Panel for all connections at the back of a robot's base. Datum: the back's lower edge on its centreline; u across, v up, in mm.
- Recess in the casting: u ±54.5, v 31.5 to 143.5, 4 deep, corner radius 8.5. M4 threads at u ±47.5, v 37.5 and 137.5.
- Opening in the recess's floor: u ±49, v 41 to 134, corner radius 14. A foam gasket lies round it in its own rebate, 3.3 wide and 0.8 deep. All screws have a locking patch, which also seals through threads.
- Heavy power connector centred at v 84: body passes through 35 x 60, four M4 screws on 32 x 83.
- Encoder socket at u 36, v 96: 20 mm body, four M2.5 screws on a 19.8 square.
- Air fitting M8 at u 36, v 121, with a hexagon 10 across flats as its seat; signal plug M8 at u 36, v 72.
- Inside: battery holder, M3 screws at u -36, v 55 and 121; earth terminal M4 at u 38, v 57.
- Plugging in pushes and pulls with about 100 N by hand.
- Coolant mist outside. It comes off for service with everything attached.
- 1,200 a year.

The panel is a flat sheet with many holes at fixed places, so it is laser cut from mild steel, tapped and painted. The M4 core holes, 3.3 mm, are cut with the rest; those for M3 and M2.5, 2.5 and 2.05 mm, are too small for the laser in 4 mm steel and are drilled. Paint is kept out of the threads and off a 12 mm circle round the earth terminal's thread on the inner face, because a protective earth must lie on bare metal.

It is 4 mm thick for two reasons. It fills the recess flush, and it gives an M4 screw more than five turns of thread. The connectors, the battery holder and the earth terminal can then be screwed straight into the plate. Only the two M8 fittings need nuts, and the panel comes off as one unit with its cables.

The outline is 108 x 111 mm with 8 mm corners, 0.5 mm clear of the recess all round. The four fixing holes are 4.5 mm and lie in the corners, outside everything else. The connector's window is cut to 35 x 60 mm, and the encoder socket's hole is 20.3 mm for its 20 mm body.

The air fitting's hole is 8.4 mm, not the usual 9 mm for M8. A 9 mm hole leaves the 10 mm hexagon a seat only 0.5 mm wide, and none on one side if the fitting sits off centre, so mist can get in. At 8.4 mm the seat is 0.8 mm wide, and the stem can shift by only 0.2 mm, which leaves at least 0.6 mm all round.

CAD program (FreeCAD, mm):

```python
"""Connector plate."""

import math
import FreeCAD as App
import Part
from FreeCAD import Vector

CLEARANCE = {2.5: 2.9, 3: 3.4, 4: 4.5, 5: 5.5, 6: 6.6, 8: 9, 10: 11}
PANEL_HALF, PANEL_LOW, PANEL_HIGH, PANEL_THICK = 54, 32, 143, 4
PANEL_SCREWS = [(u, v) for u in (-47.5, 47.5) for v in (37.5, 137.5)]
PLUG_AT = 84
PLUG_SCREWS = (32, 83)
PLUG_CUTOUT = (35, 60)
BATTERY_AT, BATTERY_SCREWS, AIR_INLET, USER_INLET, EARTH_AT = (-36, 88), 66, (36, 121), (36, 72), (38, 57)
SIGNAL_AT = (36, 96)
SIGNAL_SCREWS = 19.8
SIGNAL_HOLE = 20
AIR_HOLE = 8.4  # close to the M8 stem, so that the hexagon, 10 across flats, keeps a seat all round


def polar(radius, angle, about=(0, 0)):
    return (about[0] + radius * math.cos(math.radians(angle)), about[1] + radius * math.sin(math.radians(angle)))


def circle_of(count, diameter, start=0, about=(0, 0)):
    return [polar(diameter / 2, start + 360 * k / count, about) for k in range(count)]


def rounded_box(u0, u1, v0, v1, r, thick):
    """A box from z = 0 with its upright edges rounded to radius r."""
    box = Part.makeBox(u1 - u0, v1 - v0, thick, Vector(u0, v0, 0))
    return box.makeFillet(r, [e for e in box.Edges if e.BoundBox.ZLength > thick / 2])


def panel_outline():
    return (-PANEL_HALF, PANEL_HALF, PANEL_LOW, PANEL_HIGH, 8)


def plug_screws():
    return [(u * PLUG_SCREWS[0] / 2, PLUG_AT + v * PLUG_SCREWS[1] / 2) for u in (-1, 1) for v in (-1, 1)]


def battery_screws():
    return [(BATTERY_AT[0], BATTERY_AT[1] + v * BATTERY_SCREWS / 2) for v in (-1, 1)]


def plug_cutout():
    wide, high = PLUG_CUTOUT
    return (-wide / 2, wide / 2, PLUG_AT - high / 2, PLUG_AT + high / 2, 2)


def signal_screws(at=SIGNAL_AT):
    return circle_of(4, SIGNAL_SCREWS * math.sqrt(2), 45, at)


def panel_threads():
    return [(4, [*plug_screws(), EARTH_AT]), (3, battery_screws()), (2.5, signal_screws())]


def panel_holes():
    return [(CLEARANCE[4], PANEL_SCREWS), (AIR_HOLE, [AIR_INLET]), (8.3, [USER_INLET]), (SIGNAL_HOLE + 0.3, [SIGNAL_AT])]


edge = panel_outline()
openings = [plug_cutout()]
holes = [*panel_holes(), *panel_threads()]
thick = PANEL_THICK

piece = rounded_box(*edge, thick)
cutters = [rounded_box(*opening, thick) for opening in openings]
for d, spots in holes:
    cutters += [Part.makeCylinder(d / 2, thick, Vector(u, v, 0)) for u, v in spots]

result = piece.cut(cutters).Solids[0]
Part.show(result)
```
